- Connects a current transformer's two terminals whenever its cover is open. It turns with the cover through 90° and carries 1.2 A.
- Carrier: a flat seat, 12.4 × 3.6 mm, facing down. A 5 mm pin passes through its middle and 1.4 mm pegs stand at ±4.8 mm along it; their ends are headed over afterwards.
- Contact surfaces: two flat terminals, 1.14 mm below the seat. At 90° they begin 8.5 mm from the axis, square to the seat as it then stands. On the way they are met 8.5 to 12 mm out, from 3.7 mm beside the closed position.
- Closed, it rests square to the seat on insulating tracks at the same level, 3.45 mm to each side, and must keep at least 1 mm from both terminals.
- Walls stand 12.6 mm from the axis.
- Contact force: 2 to 4 N at each terminal, for the product's life.
- Yearly need: 20,000.

A sliding contact that must keep its force for the product's life wants a true spring metal. I stamp it from 0.25 mm spring-hard phosphor bronze and silver plate it.

A 14 mm hub fits the pin and pegs. Two arms leave it square to the seat and end 11.7 mm from the axis, inside the walls. They taper from 7.6 to 2.8 mm, which spreads the bending and keeps the closed leaf about 1.5 mm from the terminals.

Each arm is bent down 6.5° in its working shape and formed 5° further. With 0.2 mm of lift at the contact, it works 6.4 × sin 5° + 0.2 = 0.76 mm from free. Over 8.2 mm of free length and a mean width of 5.7 mm, that gives about 3.4 N. Stress beside the centre hole, where 7.4 mm of width is left, is about 330 MPa, well within spring-hard bronze.

A dimple 10 mm from the axis makes each contact. It is only 0.3 mm high, because hard strip cracks if it is embossed deeply.

The model, in build123d:

```python
"""Shorting bridge, drawn upside down: z = 0 is the face that lies on the seat, and z points down to the terminals."""

from build123d import *

PLAY = 0.1
PIN_D = 5
PEG_X = 4.8
PEG_D = 1.4
BRIDGE_T, HUB_L, HUB_W, HUB_R, ROOT_W, ROOT_Y, ROOT_R = 0.25, 14, 2.8, 0.3, 7.6, 2.8, 1.2
ARM_L, TIP_W, TIP_R, BEND_Y, BEND_R = 8.1, 2.8, 1.2, 3.5, 1.2
BEND = 6.5
WIPER_AT, WIPER_D, WIPER_H = 6.4, 1.2, 0.3  # contact dimples, as shallow as spring-hard strip asks
BRIDGE_HOLE, PEG_HOLE = PIN_D + 2 * PLAY, PEG_D + PLAY
UPWARD = (Align.CENTER, Align.MIN)
STANDING = (Align.CENTER, Align.CENTER, Align.MIN)


def rounded(corners):
    """A flat face through corners (x, y, radius)."""
    with BuildSketch() as flat:
        Polygon(*[corner[:2] for corner in corners], align=None)
        for x, y, radius in corners:
            if radius:
                fillet(flat.vertices().sort_by_distance((x, y))[0], radius)
    return flat.sketch


def bridge_quarter(tip):
    """Corners of the bridge in the flat, from the hub's end to the arm's tip at y = tip."""
    return [(HUB_L / 2, HUB_W / 2, HUB_R), (ROOT_W / 2, ROOT_Y, ROOT_R), (TIP_W / 2, tip, TIP_R)]


# A leaf with two tapered arms and a contact dimple on each, drawn a little into what it presses on
quarter = bridge_quarter(BEND_Y + ARM_L)
half = quarter + [(-x, y, r) for x, y, r in reversed(quarter)]
flat = rounded(half + [(-x, -y, r) for x, y, r in half])
bend = Axis((0, BEND_Y, BRIDGE_T + BEND_R), (1, 0, 0))
arm = Plane(Pos(bend.position) * Rot(BEND, 0, 0) * Pos(0, 0, -BRIDGE_T - BEND_R))
with BuildPart() as bridge:
    with BuildSketch():
        add(flat)
        Rectangle(2 * HUB_L, 2 * BEND_Y, mode=Mode.INTERSECT)
        Circle(BRIDGE_HOLE / 2, mode=Mode.SUBTRACT)
        with GridLocations(2 * PEG_X, 0, 2, 1):
            Circle(PEG_HOLE / 2, mode=Mode.SUBTRACT)
    extrude(amount=BRIDGE_T)
    revolve(bridge.faces().sort_by(Axis.Y)[-1], bend, BEND)
    with BuildSketch(arm):
        with Locations((0, -BEND_Y)):
            add(flat)
        Rectangle(HUB_L, 2 * ARM_L, align=UPWARD, mode=Mode.INTERSECT)
    extrude(amount=BRIDGE_T)
    for level, mode in ((BRIDGE_T, Mode.ADD), (0, Mode.SUBTRACT)):
        with Locations(arm), Locations((0, WIPER_AT, level)):
            Cone(WIPER_D / 2 + WIPER_H, WIPER_D / 2, WIPER_H, align=STANDING, mode=mode)
    mirror(about=Plane.XZ)

result = bridge.part
```
